The steel frame in a robot's left arm needs a white, rounded skin; this is the half that faces the body. Datum: the arm's middle plane, where the outer half begins; y to the rear from the body axis, z above the floor, in mm.

The frame is 25 mm square tube on that plane, upright at y −10 from z 823 to 1105, and forward at z 823 to y −366. Inward of the plane, the torso's side is 37 away and the tray's side 30. Before the torso stands an oval ring, in one piece with the hub below; its bead comes to about 31.5 from the plane near z 1005.

Through this half pass a round hub of 79.6 diameter at y −10, z 1080, and two 16 mm bars at y −345 and −215, z 823. A 12 mm sensor barrel looks down and inward from the forearm's underside at y −300, 9 inward of the plane. A separate cap closes the tip, from y −370 to −421. 200 a year, wiped daily.

A shallow painted skin at this volume is a vacuum-forming job, in 3 mm ABS. The arm's cross-section is a full oval, widest at the middle plane, so a half split there has no undercut. It is set back 0.18 mm from the plane, which leaves room for the glue line to the outer half.

The neighbours set the depth: at most 33 mm at the shoulder, against 37 to the torso, and 26 along the forearm, which leaves the tray 4 mm. The ring's bead is closest: near z 1005 the skin is 30 deep and clears it by under 2 mm, so it can't grow deeper there. The tube still has about 10 mm of air inside the skin.

After forming, the openings are routed and drilled: 80 mm for the hub, 18 mm for the bars, so that they never bear on the plastic, and 12.2 mm for the sensor, square to the surface there. The tip is trimmed open at y −415, under the cap.

CAD program (CadQuery, mm):

```python
"""Left inner arm cover."""

import math
from itertools import accumulate, pairwise
import cadquery as cq

WALL = 3
BOND = 0.1
ARM_SEAM_GAP = 0.18
SHOULDER_Y = -10
SHOULDER_Z = 1080
HAND_Z = 823
ARM_ROWS = [
    (-16, 1151, -4, 1151, 5, 5), (-36, 1149, 16, 1149, 20, 19), (-54, 1130, 34, 1130, 34, 30), (-60, 1095, 40, 1095, 39, 33), (-59, 1040, 39, 1040, 38, 31), (-56, 970, 36, 970, 36, 29),
    (-54, 915, 34, 900, 35, 28), (-55, 893, 34, 840, 35, 27), (-59, 885, 30, 795, 35, 26), (-69, 884, -24, 786, 36, 26), (-115, 885, -105, 774, 38, 26), (-190, 889, -190, 757, 41, 26),
    (-280, 894, -280, 752, 42, 26), (-350, 890, -350, 756, 41, 26), (-398, 873, -398, 773, 33, 22), (-417, 849, -417, 797, 19, 14), (-419, 830, -419, 816, 5, 5)]
ARM_HUB_HOLE = 80
RANGER_D = 12
ARM_COVER_END = -415
FLOOR_RANGER_AT = (-9, -300)
BAR_D = 16
BAR_Y = (-345, -215)


def smooth(rows):
    """Rows along a fair curve: the corners between the given rows are cut twice."""
    for _ in range(2):
        rows = [rows[0], *(tuple(u + (v - u) * t for u, v in zip(a, b)) for a, b in pairwise(rows) for t in (0.25, 0.75)), rows[-1]]
    return rows


def oval(count, upper, lower):
    """Points round a unit superellipse, from its lowest one; 2 is an ellipse, 5 nearly square."""
    for k in range(count):
        u, v = math.sin(2 * math.pi * k / count), -math.cos(2 * math.pi * k / count)
        n = upper if v > 0 else lower
        r = (abs(u) ** n + abs(v) ** n) ** (-1 / n)
        yield u * r, v * r


def heading(before, here, after):
    a, b = here - before, after - here
    return a.normalized() * b.Length + b.normalized() * a.Length if a.Length and b.Length else a + b


def skin(rings, depth):
    """The loft through rings of points, sunk by depth along its normals, so that two of them leave an even wall."""
    count, half, last, sections = len(rings[0]), len(rings[0]) // 2, len(rings) - 1, []
    marks = [0, *accumulate(sum((ring[k + 1] - ring[k]).Length for ring in rings) for k in range(half))]
    marks = [m / marks[-1] for m in marks]
    for i, ring in enumerate(rings):
        below, above = rings[max(i - 1, 0)], rings[min(i + 1, last)]
        shifts = [heading(below[k], p, above[k]).cross(heading(ring[k - 1], p, ring[(k + 1) % count])).normalized() * depth for k, p in enumerate(ring)]
        if i in (0, last):  # the ends stay flat
            axis = (ring[count // 3] - ring[0]).cross(ring[2 * count // 3] - ring[0]).normalized()
            shifts = [s + axis * ((-depth if i else depth) - s.dot(axis)) for s in shifts]
        points, edges = [p + s for p, s in zip(ring, shifts)], []
        for side, at in ((points[:half + 1], marks), ([*points[half:], points[0]], [1 - m for m in marks[::-1]])):
            ends = [cq.Vector((side[b] - side[a]).x / (at[b] - at[a]), 0, 0) for a, b in ((0, 1), (-2, -1))]
            edges.append(cq.Edge.makeSpline(side, tangents=ends, parameters=at, scale=False))
        sections.append(cq.Wire.assembleEdges(edges))
    return cq.Solid.makeLoft(sections)


def arm_body(depth=0):
    """The left arm, with its seam on x = 0."""
    return skin([[cq.Vector(u * (outer if u > 0 else inner), (y0 + y1 + v * (y0 - y1)) / 2, (z0 + z1 + v * (z0 - z1)) / 2) for u, v in oval(24, 2.3, 2.3)] for y0, z0, y1, z1, outer, inner in smooth(ARM_ROWS)], depth)


def floor_ranger_seat(body):
    """Under the forearm, on its inner cover, with the arm's seam on x = 0."""
    start = cq.Vector(*FLOOR_RANGER_AT, 0)
    line = cq.Edge.makeLine(start, cq.Vector(*FLOOR_RANGER_AT, HAND_Z))
    point = min((v.Center() for v in line.intersect(body).Vertices()), key=lambda p: p.z)
    face = body.facesIntersectedByLine(start, cq.Vector(0, 0, 1))[0]
    return cq.Plane(origin=point, normal=face.normalAt(point))


# The inner half of the cover; its tip is trimmed open under the hand cap.
body = arm_body()
cover = cq.Workplane(obj=body).cut(cq.Workplane(obj=arm_body(WALL)))
cover = cover.intersect(  # the glue line comes off the inner half
    cq.Workplane(origin=(-50 - ARM_SEAM_GAP, ARM_COVER_END, HAND_Z)).box(100, 1000, 1000, centered=(True, False, True))
)

hub_hole = cq.Workplane("YZ").center(SHOULDER_Y, SHOULDER_Z).circle(ARM_HUB_HOLE / 2).extrude(-60)
bar_holes = cq.Workplane("YZ").pushPoints([(y, HAND_Z) for y in BAR_Y]).circle((BAR_D + 2) / 2).extrude(-60)
ranger_hole = cq.Workplane(floor_ranger_seat(body)).cylinder(6 * WALL, RANGER_D / 2 + BOND)

result = cover.cut(hub_hole).cut(bar_holes).cut(ranger_hole)
```
